On a robot's wrist, this part closes one end of the swinging hand, holds an axle's end bearing, and anchors a long pin.

Datum: the hand's end face, z = 0, outward positive, on the swing axis.
- Hand: 170 mm across, bore 112 mm, 7 mm deep, then 108 mm; six M8 threads on 140 mm, the first at 0°.
- Bearing 32 × 9 mm: outer ring from z −29 to −20. Bevel gears load it with about 430 N, also toward +z. The ring turns with the hand.
- Pin 12 × 120 mm: radial, at 270° and z 20, tip 184 mm from the axis. It hangs free and must never drop out.
- Outer cover: seat at z 40, 110 mm centring spigot, same M8 screws.
- The nearest part of the tool begins 176 mm from the axis.

The hand swings at 250°/s and warms by 50 K. 40 a year.

All the seats but one share an axis, so this is a lathe part. 6061-T6 keeps the moving wrist light; the holes follow in a jig.

A 111.9 mm spigot, 6 mm long, centres the cap in the hand. From it a 50 mm nose reaches in to the bearing. Its 32.05 mm seat ends in a shoulder at z −20, which takes the gears' thrust, and leaves room for retaining compound round the ring.

The pin sets the outside diameter. With its tip at 184 mm its root lies at 64 mm, so a 188 mm rim grips it over 30 mm. The hole is reamed to 11.98 mm. Warming by 50 K costs only 12×11×10⁻⁶×50 = 0.007 mm of that press. It is blind and passes between two screw holes.

The rim is 40 mm deep and hollowed to 110 mm, which saves weight and centres the cover.

CAD program (OpenSCAD, mm):

```openscad
// Axle cap.

$fn = 96;

FLANGE = 175;
B6002_D = 32;
B6002_WIDE = 9;
PRESS = 0.02;
SLIP = 0.05;
PLAY = 0.1;
PIN_HOLE = 2;
NEAR = 37;
HAND_X = -66;
HAND_BORE = 112;
BAND_X = -106;
BAND_D = 188;
SWIVEL_FORK = 9;
TORQUE_PIN_D = 12;
TORQUE_PIN_LONG = 120;
TORQUE_PIN_X = (HAND_X + BAND_X) / 2;
CLEAR_8 = 9;
eps = 0.01;

MITRE_SEAT = NEAR + B6002_WIDE;

// Steps: [diameter, z0, z1]
BAND_OUTSIDE = [
    [50, HAND_X + NEAR, -6],
    [HAND_BORE - PLAY, -6, 0],
    [BAND_D, 0, HAND_X - BAND_X]
];
BAND_INSIDE = [
    [B6002_D + SLIP, HAND_X + NEAR, HAND_X + MITRE_SEAT],
    [27, HAND_X + MITRE_SEAT, 11],
    [110, 11, HAND_X - BAND_X]
];
BAND_CHAMFER = 1;

TORQUE_PIN_DEEP = TORQUE_PIN_LONG + BAND_D / 2 - FLANGE - SWIVEL_FORK;
TORQUE_PIN_BORE = TORQUE_PIN_D - PRESS;  // it hangs by its press fit

function reversed(list) = [for (i = [len(list) - 1 : -1 : 0]) list[i]];

// Points [radius, z] along steps, with their open corners chamfered; side is 1 outside and -1 inside.
function contour(steps, c, side) = [
    for (k = [0 : len(steps) - 1])
        let (
            d = steps[k][0],
            z0 = steps[k][1],
            z1 = steps[k][2],
            before = k > 0 ? side * (d - steps[k - 1][0]) / 2 : 9,
            after = k < len(steps) - 1 ? side * (d - steps[k + 1][0]) / 2 : 9,
            a = min(c, before / 2, (z1 - z0) / 3),
            b = min(c, after / 2, (z1 - z0) / 3)
        )
        each concat(
            a > 0 ? [[d / 2 - side * a, z0], [d / 2, z0 + a]] : [[d / 2, z0]],
            b > 0 ? [[d / 2, z1 - b], [d / 2 - side * b, z1]] : [[d / 2, z1]]
        )
];

module turned(outside, inside, chamfer) {
    rotate_extrude($fn = 288)
        polygon(concat(
            contour(outside, chamfer, 1),
            reversed(contour(inside, chamfer, -1))
        ));
}

// Evenly spaced children, the first on x.
module circle_of(pcd, count) {
    for (k = [0 : count - 1])
        rotate([0, 0, k * 360 / count])
            translate([pcd / 2, 0, 0])
                children();
}

module torque_pin_hole() {
    depth = TORQUE_PIN_DEEP + PIN_HOLE;
    translate([0, depth - BAND_D / 2, HAND_X - TORQUE_PIN_X])
        rotate([90, 0, 0])
            cylinder(d = TORQUE_PIN_BORE, h = depth + eps);
}

difference() {
    turned(BAND_OUTSIDE, BAND_INSIDE, BAND_CHAMFER);
    circle_of(140, 6)
        translate([0, 0, -eps])
            cylinder(d = CLEAR_8, h = 50 + eps);
    torque_pin_hole();
}
```
